Design the tube that drives a robot's wrist bend. It turns inside a 30 mm bore and has a 12 mm shaft turning inside it. Peak torque 24 N m, up to 1,960 rpm, greased; 400 a year.

From its front end, in mm:
- 4 to 21: mitre gear, 25 bore, one keyway 5 wide
- 21 to 45: two ball bearings, 25 bore
- 127 to 134: lip seal for 28
- 724 to 728: lip seal for 25
- 728 to 748: needle bearing without inner ring, for 25
- 752 to 766: gear wheel, 25 bore, keyway 5 wide
- 769: rear end

Inside it carries the 12 mm shaft's needle cups, 16 outside, at 1 to 11, 33 to 43 and 758 to 768, and a seal of the same outside at 755 to 758. Gears must be held endwise.

One needle bearing has no inner ring, so its rollers run on the shaft itself. That decides the material: 42CrMo4, hardened from the front seal's land to the rear journal, then ground.

The body is 28 mm with a 14 mm bore, which leaves 1 mm of air to the tube outside and to the shaft inside. Both ends step down to 25 mm, and the front shoulder at 45 mm stops the bearings. Bores of 15.98 mm grip the needle cups; the front one is 43 mm deep to take both. Three circlip grooves hold the two gears.

At the ends the wall is 4.5 mm. The 5 mm keys sit only 3 mm deep and leave 1.5 mm over the cup bores; the usual 4 mm slot would leave 0.5. A key carries 24,000 / 12.5 = 1,920 N on 12 x 2 mm, or 80 MPa.

The model, in build123d:

```python
"""Middle shaft, along z toward the rear. Its front end lies at z = 29, so every station here is 29 more than the brief's figure."""

import math
from typing import NamedTuple
from build123d import *

X = Vector(1, 0, 0)
Z = Vector(0, 0, 1)
STOCK = 3  # machining stock on castings
ROUGH_EDGE = 1
TAPER, RUN_OUT = 1 / 10, 3.5  # electrode fits, ISO 1089


def oblong(length, width, radius=0, u=0, v=0):
    return [(u + a * length / 2, v + b * width / 2, radius)[: 3 if radius else 2] for a, b in ((-1, -1), (1, -1), (1, 1), (-1, 1))]


class Holes(NamedTuple):
    """Drilled from each spot downward. end: "point", "flat", "through", or "mouth" for the countersink alone; over: metal above the spot that the drill takes too."""

    spots: list
    d: float
    depth: float
    end: str = "through"
    over: float = 0
    tap: float = 0
    thread: float = 0
    reamed: bool = False


class Seat(NamedTuple):
    """A milled round recess, or with no depth a faced circle. lead: chamfer at its mouth; cored: cast with stock in it."""

    spot: Plane
    d: float
    depth: float = 0
    lead: float = 0
    cored: bool = False
    over: float = STOCK + 1


class Pad(NamedTuple):
    """A raised face, milled flat."""

    spot: Plane
    length: float
    width: float
    over: float = STOCK + 1


class Back(NamedTuple):
    """The back of a flange, where its screws bear, faced from the bore outward. The spot lies on it and looks toward the joint face."""

    spot: Plane
    d: float
    bore: float


class Rim(NamedTuple):
    """The broken edge round a face: a diameter, or rounded corners. The spot lies on the face and looks toward the cutter's spindle; under: the face looks away from it."""

    spot: Plane
    d: float = 0
    corners: list = ()
    under: bool = False
    size: float = ROUGH_EDGE


class Slot(NamedTuple):
    """A round-ended pocket along the spot's x: a keyway or a gear room."""

    spot: Plane
    length: float
    width: float
    depth: float


class Pocket(NamedTuple):
    """A shallow recess inside rounded corners."""

    spot: Plane
    corners: list
    depth: float


class Taper(NamedTuple):
    """A 1:10 socket, d across at its mouth, with a drilled run-out."""

    spot: Plane
    d: float
    depth: float

    def drilled(self):
        return Holes([self.spot], self.d - TAPER * self.depth, self.depth + RUN_OUT, "point")


class Turned(NamedTuple):
    """A lathe piece along z from start: steps (diameter, to z) outside and inside, and circlip grooves (diameter, from z, to z)."""

    start: float
    outside: list
    inside: list = ()
    grooves: list = ()
    inner_grooves: list = ()
    chamfer: float = 0.5
    cones: tuple = ()  # the steps that end at these z slope from the diameter before
    cove: tuple = ()  # a round groove: diameter at its root, z, radius


KEYS = {12: (4, 2.5, 1.8), 25: (5, 3, 2.3), 40: (5, 2.5, 2.8)}  # shaft: DIN 6885 width, depth in shaft, in hub; the tubes take smaller keys than solid shafts
KEY_L, KEY_SIDES = 12, {12: (1, -1), 25: (1,), 40: (1,)}  # square-ended; in pairs on the small shafts: 67 MPa at rated torque, 120 at peak
CIRCLIPS = {12: (11.5, 1, 1.8, 3.3), 25: (23.9, 1.2, 3, 4.4), 40: (37.5, 1.75, 4.4, 6)}  # DIN 471 groove, thickness, width, lug
BORE_CLIPS = {47: (48.2, 1.5, 2.3), 52: (53.5, 1.5, 2.3)}  # snap rings SB, which have no lugs: groove, thickness, width


def groove(d, at, way=1):
    """The circlip groove beside a hub's face."""
    across, thick = (CIRCLIPS | BORE_CLIPS)[d][:2]
    return across, *sorted((at, at + way * (thick + 0.1)))


WHEEL_AT, WHEEL_W = {"A4": 758, "A5": 781, "A6": 800.1}, 14  # stations
MIDDLE_SEAT = 784
FRONT_CUPS, CUP_W = (30, 62), 10  # two HK1210 carry the inner shaft's overhung gear, the second under the rear neck bearing
MIDDLE_SHAFT = Turned(29, [(25, 74), (28, 746), (25, 798)], [(15.98, FRONT_CUPS[1] + CUP_W), (14, MIDDLE_SEAT), (15.98, 798)], [groove(25, 33, -1), groove(25, WHEEL_AT["A5"], -1), groove(25, WHEEL_AT["A5"] + WHEEL_W)], chamfer=0.4)
SHAFT_KEYS = {"A4": (40, 240, 765), "A5": (25, 42, 788), "A6": (12, 21, 807)}  # diameter, stations


def outline(points, plane=Plane.XY):
    """A sketch through corners (u, v), or (u, v, radius) where they are rounded."""
    with BuildSketch(plane) as sketch:
        with BuildLine():
            Polyline(*(p[:2] for p in points), close=True)
        make_face()
        for u, v, radius in (p for p in points if len(p) == 3):
            fillet(sketch.vertices().sort_by_distance((u, v, 0))[0], radius)
    return sketch.sketch


def prism(plane, points, height, edge=0):
    solid = extrude(outline(points, plane), height, dir=plane.z_dir, mode=Mode.PRIVATE).solid()
    return solid.fillet(edge, [e for f in solid.faces().filter_by(plane) for e in f.edges()]) if edge else solid


def slab(plane, points, height, mode=Mode.ADD, edge=0):
    add(prism(plane, points, height, edge), mode=mode)


def spun(plane, points, mode=Mode.ADD):
    """Revolves corners (radius, height) about the plane's normal."""
    revolve(outline(points, Plane(plane.origin, x_dir=plane.x_dir, z_dir=-plane.y_dir)), Axis(plane.origin, plane.z_dir), mode=mode)


def rod(plane, d, low, high):
    return Solid.make_cylinder(d / 2, high - low, plane.offset(low))


def tube(d, bore, low, high, mode=Mode.ADD):
    spun(Plane.XY, [(bore / 2, low), (d / 2, low), (d / 2, high), (bore / 2, high)], mode)


def cut(*solids):
    add(list(solids), mode=Mode.SUBTRACT)


def removed(feature):
    """The solids that a machined feature takes away."""
    with BuildPart() as room:
        if isinstance(feature, Holes) and feature.end == "mouth":
            r = feature.d / 2 + feature.depth
            spun(Plane.XY, [(0, 0), (r, 0), (r - 2 * feature.depth, -2 * feature.depth), (0, -2 * feature.depth)])
        elif isinstance(feature, Holes):
            r, depth = feature.d / 2, feature.depth
            top = [(0, feature.over), (max(r, feature.tap / 2), feature.over)]
            thread = [(feature.tap / 2, -feature.thread), (r, -feature.thread)] if feature.tap else []
            foot = [(r, -depth), (0, -depth - (r * math.tan(math.radians(20)) if feature.end == "point" else 0))]
            spun(Plane.XY, top + (thread[:1] + foot[1:] if feature.tap and feature.thread == depth else thread + foot))
        elif isinstance(feature, Seat):
            r, lead = feature.d / 2, feature.lead
            mouth = [(r + lead, feature.over)] * bool(feature.over) + [(r + lead, 0), (r, -lead)] if lead else [(r, feature.over)]
            spun(Plane.XY, [(0, feature.over), *mouth, (r, -feature.depth), (0, -feature.depth)])
        elif isinstance(feature, Pad):
            slab(Plane.XY, oblong(feature.length, feature.width, 10), feature.over)
        elif isinstance(feature, Back):
            tube(feature.d + 2, feature.bore, -2 * STOCK, 0)
        elif isinstance(feature, Rim):
            inward = Z if feature.under else -Z
            with BuildSketch() as edge:
                Circle(feature.d / 2) if feature.d else add(outline(feature.corners))
            extrude(offset(edge.sketch, feature.size, mode=Mode.PRIVATE), feature.size, dir=inward)
            kept = extrude(edge.sketch, 2 * feature.size, dir=inward, mode=Mode.PRIVATE).solid()
            cut(kept.chamfer(feature.size, None, kept.faces().sort_by(Axis((0, 0, 0), inward))[0].edges()))
        elif isinstance(feature, Pocket):
            slab(Plane.XY.offset(-feature.depth), feature.corners, feature.depth)
        elif isinstance(feature, Taper):
            r, depth = feature.drilled().d / 2, feature.drilled().depth
            spun(Plane.XY, [(0, 0), (feature.d / 2, 0), (r, -feature.depth), (r, -depth), (0, -depth - r * math.tan(math.radians(20)))])
        else:
            with BuildSketch():
                SlotOverall(feature.length, feature.width)
            extrude(amount=-feature.depth)
    return [room.part.solid().moved(s.location) for s in (feature.spots if isinstance(feature, Holes) else [feature.spot])]


def machine(features):
    cut(*(solid for feature in features for solid in removed(feature)))


def contour(piece, inside=False):
    """The corners (radius, z) of a lathe piece's outside or bore, with a chamfer on every edge."""
    steps, sign, c = (piece.inside, -1, piece.chamfer) if inside else (piece.outside, 1, piece.chamfer)
    points, z = [], piece.start
    for k, (d, to) in enumerate(steps):
        r, slope = d / 2, (d - steps[k - 1][0]) / 2 / (to - z) * (to in piece.cones)
        low, high = (min(c, sign * (d - steps[n][0]) / 4) * (steps[max(k, n)][1] not in piece.cones) if 0 <= n < len(steps) else c for n in (k - 1, k + 1))
        points += [] if slope else [(r - sign * low, z), (r, z + low)] if low > 0 else [(r, z)]
        points += [(r - slope * high, to - high), (r - sign * high, to)] if high > 0 else [(r, to)]
        z = to
    return list(dict.fromkeys(points)) or [(0, piece.start), (0, piece.outside[-1][1])]


def turn(piece):
    spun(Plane.XY, contour(piece) + contour(piece, True)[::-1])
    for d, low, high in piece.grooves:
        tube(2 * d, d, low, high, Mode.SUBTRACT)
    for d, low, high in piece.inner_grooves:
        cut(rod(Plane.XY, d, low, high))
    if piece.cove:
        d, z, radius = piece.cove
        cut(Solid.make_torus(d / 2 + radius, radius, Plane.XY.offset(z)))


def keyways(d, *at):
    width, depth, _ = KEYS[d]
    return [Slot(Plane((side * d / 2, 0, z), x_dir=Z, z_dir=X * side), KEY_L + width, width, depth) for z in at for side in KEY_SIDES[d]]


piece = MIDDLE_SHAFT
cuts = keyways(*SHAFT_KEYS["A5"])

with BuildPart() as part:
    turn(piece)
    if cuts:
        machine(cuts)

result = part.part
```
